Two cameras in a robot's head must come out through the front of the helmet as a pair and go back without a new calibration. Each weighs 280 g, is 56 mm wide and has two M4 threads, 9 mm deep and 30 mm apart fore and aft, in its foot. The lenses are 100 mm apart, and the threads lie 92 and 62 mm ahead of the head's tilt axis. What carries the pair is an upright plate, 10 mm thick, on the head's middle plane; its top edge is 6 mm below the cameras' feet, and M4 screws come up through it 72 and 54 mm ahead of the axis. The helmet's opening reaches 13 mm below the feet in the middle, but only 9 mm at 60 mm to each side. One a year, indoors.

The calibration depends on how the two cameras stand to each other, so both stay screwed to one stiff piece, and only that piece is taken off.

I make it a flat plate of 7075, 116 × 64 mm and 8 mm thick. The supporting edge lies 6 mm under the cameras, so a groove 2 mm deep in the underside drops over it. At 10.04 mm wide it fits the 10 mm plate closely, guides the shelf as it slides in and squares it each time. Two M4 screws from below then hold it, in the 6 mm left above the groove.

The cameras' four screws also come from below, sunk 4 mm, so nothing stands out to catch on the helmet, and in the opening about 5 mm stays free under the shelf's middle and 1 mm under its ends. Groove and counterbores are all on one face, which keeps the milling short.

The part in CadQuery (millimetres):

```python
"""Camera shelf."""

import cadquery as cq

CLEARANCE = {2: 2.4, 2.5: 2.9, 3: 3.4, 4: 4.5, 5: 5.5, 6: 6.6, 8: 9}
COUNTERBORE = {2.5: 5, 3: 6.5, 4: 8, 5: 9.5, 6: 11, 8: 14}
PILOT_PLAY = 0.04
PLATE = 10
SHELF_X = (-108, -44)
SHELF_HALF_WIDTH = 58
SHELF_THICK = 8
SHELF_GROOVE = 2
SHELF_FIXING = [(x, 0) for x in (-72, -54)]
CAMERA_Y = 50
CAMERA_FIXING = [(x, s * CAMERA_Y) for s in (-1, 1) for x in (-92, -62)]

length = SHELF_X[1] - SHELF_X[0]
middle = sum(SHELF_X) / 2
underside = cq.Plane(origin=(0, 0, -SHELF_THICK), xDir=(1, 0, 0), normal=(0, 0, -1))

shelf = (
    cq.Workplane("XY", origin=(middle, 0, -SHELF_THICK))
    .rect(length, 2 * SHELF_HALF_WIDTH)
    .extrude(SHELF_THICK)
    .edges("|Z")
    .fillet(8)
)
groove = cq.Workplane("XY", origin=(middle, 0, -SHELF_THICK)).box(
    length, PLATE + PILOT_PLAY, SHELF_GROOVE, centered=(True, True, False)
)
shelf = shelf.cut(groove)

shelf = (
    shelf.copyWorkplane(cq.Workplane(underside))
    .pushPoints(CAMERA_FIXING)
    .cboreHole(CLEARANCE[4], COUNTERBORE[4], 4)
)
shelf = shelf.copyWorkplane(cq.Workplane("XY")).pushPoints(SHELF_FIXING).hole(4)

result = shelf
```
